The left hip drive of a walking aid needs a body that takes 22 N m into the frame and keeps out rain; 10,000 a year. Heights run outward along the hip axis: a cover closes height 8 with six M1.6 screws at radius 36.2, and its spigot clamps a guard against a shoulder at 9.3; a 67 mm rotor turns from 10 to 22.5, and leads must pass it on the frame's side; a gear ring's 63 mm flange is screwed up against height 28 with six M2.5 and a 3 mm dowel at radius 28.7; a thin-ringed bearing, 51 mm across, sits from 29.5 to 34.5; a rubber lip runs on height 33.6 at radius 36. Between bearing and lip, at radius 30.75 on the frame's side, an angle sensor, 5.6 x 8 mm, must look out through that face at a magnet ring on the arm. Two 12 mm frame tubes arrive at height 18.5, one aimed at the axis and one 16 mm above it, rising 34 degrees rearward; a belt bracket takes two M3 screws 35 mm above the first tube's line, and the swinging arm, 28 mm wide and reaching in to height 29 just outside the drum and to 28 from 40 mm out, must stop 200 degrees forward and 100 back from hanging.

If the two tubes take the torque as push and pull, each carries 22 / 0.016 = 1,375 N. I bond them 18 mm deep, so the adhesive sees 1,375 / (π x 12 x 18) = 2 MPa. Set screws back it up.

Drum, tube sockets, bracket pad, lead chamber and stop block flow into one another, so I die-cast them as one piece in A380, with 1 to 3 degrees of draft, and machine only seats, faces, holes and threads. The drum is 76 mm across. Its 68 mm bore clears the rotor by 0.5 mm all round, and the sockets keep 2.9 mm of wall.

The bearing's seat is bored to 51.03 mm for a bonded fit, because a press would pinch its thin rings. A 1.2 mm lip holds it outward.

The stop is a wedge on the sockets' root. The arm's side lands on it 36 to 39 mm out along the arm, so with a lever of 37.5 mm it takes 22 / 0.0375 = 587 N.

The model, in build123d:

```python
"""Left housing. z is the height along the hip axis; x runs rearward along the first tube, y square to it and upward."""

import functools
import math
from build123d import *

def polar(radius, angle):
    return radius * math.cos(math.radians(angle)), radius * math.sin(math.radians(angle))


def ring_of(radius, count, first=0):
    return [polar(radius, first + 360 * k / count) for k in range(count)]


TILT = 34  # the frame's plane rises backward from the hip axis
HIP_RANGE = [-100, 200]
DRAFT, CAST_DRAFT, LEAD_IN, HOLE_LEAD_IN = 1, 2, 0.5, 0.3
DRUM_R, DRUM_T = 38, 40
DRUM_Z0, DRUM_Z1 = 8, 33.6
BORE_R, ROTOR_BORE_R, BORE_FLOOR = 34.5, 34, 28
CROSS_OD = 51
CROSS_Z = 29.5
CROSS_B = 5
BEARING_BOND = 0.015  # the film of retaining compound round a bonded outer ring
CROSS_SEAT_R = CROSS_OD / 2 + BEARING_BOND  # a bonded fit: a press would pinch its thin rings
LIP_R, LIP_OUT_R, LIP_Z, LIP_SLOPE = 23.3, 27.4, 35.7, 22
SOCKET_Z, SOCKET_FLOOR, SOCKET_MOUTH = 18.5, 44, 62
SOCKET_ROWS = [(20, -29, 29, 20), (33, -18, 27, 19), (43, -13, 26.4, 18.4), (52, -10, 25.5, 18.2), (SOCKET_MOUTH, -9, 25, 18)]  # x, y0, y1, thickness
SOCKET_BORE, LEAD_HOLE_D, LEAD_HOLE_L = 12.2, 9.5, 6
HIP_STOP_REACH, HIP_STOP_Z = 41.5, 33.3
SET_SCREW_X = 54
CHAMBER_X, CHAMBER_W, CHAMBER_Z, CHAMBER_WALL = 42, 15, 25.4, 2.5  # the leads pass the rotor here
READER_X, READER_L, READER_W, READER_Z = 27.5, 6.5, 9, 32.3
READER_WINDOW = (5.2, 5.6)
PAD_Y, PAD_X0, PAD_SEAT_X, PAD_X1, PAD_W = 35, 10, 16, 36, 8.4
SOCKET_POCKET = [(36.9, 10.4, 1), (41.8, 10.4, 1), (41.8, 22, 1.5), (30, 23.4, 1)]  # cores out the socket's root
PAD_SCREWS, PAD_THREAD, COVER_THREAD = (22, 31), 6, 5
COVER_SCREWS = ring_of(36.2, 6, 30)
COVER_SCREW = 1.6
COVER_PITCH = 0.35
RING_SCREWS = ring_of(28.7, 6, 30)
RING_DOWEL, RING_DOWEL_DEPTH = polar(28.7, 180), 3.5
COVER_SPIGOT = 1.3
GUARD_TOP = DRUM_Z0 + COVER_SPIGOT
ARM_Z0 = 34
FORK_W = 28
TUBE_PITCH = 16


def outline(corners):
    """A polygon of (x, y, corner radius)."""
    points, arcs, edges = [Vector(x, y) for x, y, _ in corners], [], []
    for before, point, after, (_, _, radius) in zip(points[-1:] + points, points, points[1:] + points[:1], corners):
        a, b = (before - point).normalized(), (after - point).normalized()
        half = math.radians(a.get_angle(b)) / 2
        arcs.append([point + a * radius / math.tan(half), point + (a + b).normalized() * radius * (1 / math.sin(half) - 1), point + b * radius / math.tan(half)])
    for last, arc in zip(arcs[-1:] + arcs, arcs):
        edges.append(Edge.make_line(last[2], arc[0]))
        if (arc[0] - arc[2]).length > 1e-6:
            edges.append(Edge.make_three_point_arc(*arc))
    face = Face(Wire(edges))
    return face if face.normal_at().Z > 0 else -face


def section(points):
    """Half the section of a round piece, from (radius, z)."""
    return Face(Wire.make_polygon([(r, 0, z) for r, z in points]))


def grown(face, by):
    return Face(face.outer_wire().offset_2d(by, Kind.INTERSECTION)) if by else face


def drafted(face, z0, z1, draft=DRAFT):
    """A sketch drawn from z0 to z1, narrowing as it goes; a negative draft widens it."""
    far = grown(face, -abs(z1 - z0) * math.tan(math.radians(draft)))
    return Solid.make_loft([Pos(0, 0, z0) * face.outer_wire(), Pos(0, 0, z1) * far.outer_wire()], ruled=True)


def post(at, d, z0, z1, draft=DRAFT):
    """A round boss or core pin, d across at z0, narrowing toward z1."""
    way = Plane((*at, z0), z_dir=(0, 0, z1 - z0))
    return Solid.make_cone(d / 2, d / 2 - abs(z1 - z0) * math.tan(math.radians(draft)), abs(z1 - z0), way)


def rounded_box(size, radius, at=(0, 0)):
    return outline([(at[0] + i * size[0] / 2, at[1] + j * size[1] / 2, radius) for i, j in ((-1, -1), (1, -1), (1, 1), (-1, 1))])


def drilled(at, way, d, depth, point=True):
    """A hole to its full depth, with the drill's point below."""
    tip = d / 2 / math.tan(math.radians(59)) if point else 0
    return Plane(at, z_dir=way) * Solid.revolve(section([(0, -0.01), (d / 2, -0.01), (d / 2, depth), (0, depth + tip)]), 360, Axis.Z)


def lead_in(at, way, d, size=HOLE_LEAD_IN):
    """The countersink at the mouth of a hole."""
    return Plane(at, z_dir=way) * Solid.revolve(section([(0, -size), (d / 2 + 2 * size, -size), (0, d / 2 + size)]), 360, Axis.Z)


def tapped(at, way, d, pitch, depth):
    """A blind thread, its core hole two pitches deeper."""
    return [drilled(at, way, d, depth, point=False), drilled(at, way, d - pitch, depth + 2 * pitch)]


UP = (0, 0, 1)


def chamber(grow=0):
    return rounded_box((2 * (CHAMBER_X + grow - READER_X), CHAMBER_W + 2 * grow), 2 + grow, (READER_X, 0))


def hip_stop():
    """A block on the socket's root; the swinging arm's sides meet its flanks at the two ends of the range."""
    half = (360 - HIP_RANGE[1] + HIP_RANGE[0]) / 2
    apex = (FORK_W / 2 - (ARM_Z0 - HIP_STOP_Z) * math.tan(math.radians(CAST_DRAFT))) / math.sin(math.radians(half))
    wedge = outline([(x, side * (x - apex) * math.tan(math.radians(half)), 0.5) for x, side in ((DRUM_R - 2, -1), (HIP_STOP_REACH, -1), (HIP_STOP_REACH, 1), (DRUM_R - 2, 1))])
    return Rot(0, 0, half - HIP_RANGE[0] - 90 - TILT) * drafted(wedge, HIP_STOP_Z, CHAMBER_Z + 1, -CAST_DRAFT)


READER_AT = (READER_X + READER_L / 2, 0)


@functools.cache
def housing_casting():
    """The outside of the left drum housing, with the pockets that stay as cast."""
    with BuildPart() as casting:
        for end in (DRUM_Z0, DRUM_Z1):
            add(post((0, 0), 2 * DRUM_R, SOCKET_Z, end))
            add(drafted(rounded_box((PAD_X1 - PAD_X0, 20), 3, ((PAD_X0 + PAD_X1) / 2, PAD_Y - 9.5)), SOCKET_Z, SOCKET_Z + math.copysign(PAD_W / 2, end - SOCKET_Z), CAST_DRAFT))
        add(post((0, 0), 2 * LIP_OUT_R, DRUM_Z1, LIP_Z, LIP_SLOPE))
        for x, y0, y1, thick in SOCKET_ROWS:  # the socket flows out of the drum
            with BuildSketch(Plane.YZ.offset(x)):
                with Locations(((y0 + y1) / 2, SOCKET_Z)):
                    SlotOverall(y1 - y0, thick)
        loft()
        add(drafted(chamber(CHAMBER_WALL + 0.4), SOCKET_Z, DRUM_Z0, CAST_DRAFT))
        add(hip_stop())
        add([drafted(pocket, DRUM_Z0, CHAMBER_Z, DRAFT + 0.5) for pocket in (chamber(), outline(SOCKET_POCKET))], mode=Mode.SUBTRACT)
        add(drafted(rounded_box((READER_L, READER_W), 1.5, READER_AT), BORE_FLOOR - 1.5, READER_Z, CAST_DRAFT + 1), mode=Mode.SUBTRACT)
        add(drafted(rounded_box(READER_WINDOW, 1, READER_AT), READER_Z, DRUM_Z1, -CAST_DRAFT), mode=Mode.SUBTRACT)
    return casting.part


HOUSING_BORE = [(BORE_R + 0.3, DRUM_Z0), (BORE_R, DRUM_Z0 + 0.3), (BORE_R, GUARD_TOP), (ROTOR_BORE_R, GUARD_TOP), (ROTOR_BORE_R, BORE_FLOOR), (CROSS_SEAT_R + 0.3, BORE_FLOOR),
                (CROSS_SEAT_R, BORE_FLOOR + 0.3), (CROSS_SEAT_R, CROSS_Z + CROSS_B), (LIP_R, CROSS_Z + CROSS_B), (LIP_R, LIP_Z)]


@functools.cache
def make_left_housing():
    with BuildPart() as housing:
        add(housing_casting())
        revolve(section([(0, DRUM_Z0), *HOUSING_BORE, (0, LIP_Z)]), Axis.Z, mode=Mode.SUBTRACT)
        with Locations((DRUM_R, PAD_Y + 1, SOCKET_Z)):  # the seat of the belt bracket
            Box(2 * (DRUM_R - PAD_SEAT_X), 2, DRUM_T, mode=Mode.SUBTRACT)
        for y in (0, TUBE_PITCH):
            add(drilled((SOCKET_MOUTH, y, SOCKET_Z), (-1, 0, 0), SOCKET_BORE, SOCKET_MOUTH - SOCKET_FLOOR, point=False), mode=Mode.SUBTRACT)
            add(lead_in((SOCKET_MOUTH, y, SOCKET_Z), (-1, 0, 0), SOCKET_BORE, LEAD_IN), mode=Mode.SUBTRACT)
            add(drilled((SET_SCREW_X, y, DRUM_Z0), UP, 3, SOCKET_Z - DRUM_Z0), mode=Mode.SUBTRACT)
        add(drilled((SOCKET_FLOOR, 0, SOCKET_Z), (-1, 0, 0), LEAD_HOLE_D, LEAD_HOLE_L, point=False), mode=Mode.SUBTRACT)
        for x in PAD_SCREWS:
            add(tapped((x, PAD_Y, SOCKET_Z), (0, -1, 0), 3, 0.5, PAD_THREAD), mode=Mode.SUBTRACT)
        for at in COVER_SCREWS:
            add(tapped((*at, DRUM_Z0), UP, COVER_SCREW, COVER_PITCH, COVER_THREAD), mode=Mode.SUBTRACT)
        add([drilled((*at, BORE_FLOOR), UP, 2.5, 8) for at in RING_SCREWS], mode=Mode.SUBTRACT)
        add(drilled((*RING_DOWEL, BORE_FLOOR), UP, 2.98, RING_DOWEL_DEPTH), mode=Mode.SUBTRACT)
    return housing.part


result = make_left_housing()
```
